A moulded cap closes the end of a robot arm's cast shoulder housing, and its edge needs sealing against carton dust and splashes; with two a station, that makes 600 a year. The housing is a 198 mm cylinder cut off at 30° to the square plane, with a 192 mm spigot rising from the cut and a groove at its root at least 0.6 mm deep; the cap slides on along the cylinder's axis, its 2.2 mm wide edge runs 0.5 mm outside the spigot, and stops hold it 2 mm above the slanted seat. It must survive the cap being taken off for service.

The gap varies a little with the cap's moulding and the milling of the housing's seat and rim, so the seal should be soft. I use closed-cell foam 3 mm thick, squeezed by a third to 2 mm; it keeps water out without bowing the cap.

A round cylinder cut at 30° gives an oval seat, so the gasket is a flat oval ring cut by laser, about 227 x 198 mm outside. Each outline is made of four arcs. The outer one follows the housing's surface. The inner one lies 0.6 mm inside the spigot's and locates in the groove. That leaves a ring about 4 mm wide under the cap's 2.2 mm edge.

The cap arrives at a slant to the seat and pushes sideways as it closes. The foam is therefore self-adhesive, or the edge would roll it off its seat. It also stays on the housing when the cap comes off.

The part in OpenSCAD (millimetres):

```openscad
// Shoulder cap gasket. Seals the cap's edge against dust and splash. It is self-adhesive, so that the slanted edge doesn't roll it off its seat.

$fn = 360;

CAP_GASKET_T = 3;
CAP_GROOVE = 0.6;

barrel_r = 99;
cap_r = 96;
slant = 30;

eps = 0.01;


// Points of an arc, without its last one, where the next arc starts.
function arc(centre, r, from, to) =
    let (n = 2 * ceil($fn * (to - from) / 720))
    [for (i = [0 : n - 1])
        let (angle = from + (to - from) * i / n)
        centre + r * [cos(angle), sin(angle)]];


// Four arcs that follow a cylinder of radius r through the gasket's thickness, on its inner side.
module oval(r) {
    a = r / cos(slant) - CAP_GASKET_T / 2 * tan(slant);
    chord = norm([a, r]);
    end = chord * (chord - a + r) / (2 * a);
    side = chord * (chord + a - r) / (2 * r);
    joint = atan2(side - r, a - end);  // angle at which the end and side arcs meet

    polygon(concat(
        arc([a - end, 0], end, -joint, joint),
        arc([0, r - side], side, joint, 180 - joint),
        arc([end - a, 0], end, 180 - joint, 180 + joint),
        arc([0, side - r], side, 180 + joint, 360 - joint)
    ));
}


module gasket() {
    difference() {
        linear_extrude(CAP_GASKET_T)
            oval(barrel_r);
        translate([0, 0, -eps])
            linear_extrude(CAP_GASKET_T + 2 * eps)
                oval(cap_r - CAP_GROOVE);
    }
}

gasket();
```
